Three air-operated disc brakes lock each of our arms, and every one needs a piston. Datum is the open face of the cylinder, the side toward the disc. The bore is 72 in diameter and starts 4 behind the datum; that 4 mm floor has a 44.4 hole. A flat lid closes the bore at 22, with 3 mm air holes 28 off the axis. A round lining, 38 x 3, is glued to the piston's front and must stand 2 proud of the datum when it touches the disc. A wave spring between floor and piston, 71.6 outside and 62 inside, works at 5 mm height and pushes the piston back by 2 mm to release. Air is at 0.6 MPa and pushes with 2.4 kN; the spring takes 250 N of that at its 5 mm, so the lining is pressed on with 2.2 kN. An O-ring, 66 x 3.5, seals it. 120 a year.

A round part with a groove is turned complete on the bar. 6061 is light and easy to cut, and the load is small: 2.2 kN on the 44 mm boss is 1.4 MPa.

The piston is 20 long, 2 less than the cylinder, which is the release stroke. Its head is 71.9 in the 72 bore. The boss is 44, passes the 44.4 hole and is 9 long: 4 for the floor and 5 for the spring.

A recess 38.5 wide and 1 deep locates the lining and leaves 2 of its 3 mm proud.

The O-ring's groove is 66 at the bottom and 4.7 wide. The gap to the bore is 3.0, so the 3.5 cord is squeezed by 14 %. The groove sits midway along the head, with 2.9 mm of land on each side.

A raised pip, 20 across and 0.5 high, keeps the released piston off the lid, so that air reaches the whole face at once.

The model, in OpenSCAD:

```openscad
// Piston.

$fn = 180;
eps = 0.01;

PLAY = 0.05;
CYLINDER_H = 22;
CYLINDER_FLOOR = 4;
PISTON_D = 72;
BOSS_D = 44;
PISTON_STROKE = 2;
PISTON_PIP = [20, 0.5];
LINING_D = 38;
LINING_SUNK = 1;
WAVE_SPRING = [71.6, 62, 5];
PISTON_GROOVE = [66, 4.7];
CHAMFER = 0.5;

LINING_SEAT = LINING_D + 0.5;
BOSS_L = CYLINDER_FLOOR + WAVE_SPRING[2];
PISTON_L = CYLINDER_H - PISTON_STROKE;
PISTON_R = PISTON_D / 2 - PLAY;
PISTON_TOP = PISTON_L - PISTON_PIP[1];
GROOVE_Z = (BOSS_L + PISTON_TOP) / 2;

// The half section of a round piece, from (radius, height) corners.
PISTON = [
    [0, LINING_SUNK],
    [LINING_SEAT / 2, LINING_SUNK],
    [LINING_SEAT / 2, 0],
    [BOSS_D / 2 - CHAMFER, 0],
    [BOSS_D / 2, CHAMFER],
    [BOSS_D / 2, BOSS_L],
    [PISTON_R - CHAMFER, BOSS_L],
    [PISTON_R, BOSS_L + CHAMFER],
    [PISTON_R, PISTON_TOP - CHAMFER],
    [PISTON_R - CHAMFER, PISTON_TOP],
    [PISTON_PIP[0] / 2 + PISTON_PIP[1], PISTON_TOP],
    [PISTON_PIP[0] / 2, PISTON_L],
    [0, PISTON_L]
];

module piston() {
    rotate_extrude()
        difference() {
            polygon(PISTON);
            translate([PISTON_GROOVE[0] / 2, GROOVE_Z - PISTON_GROOVE[1] / 2])
                square([(PISTON_D - PISTON_GROOVE[0]) / 2 + eps, PISTON_GROOVE[1]]);
        }
}

piston();
```
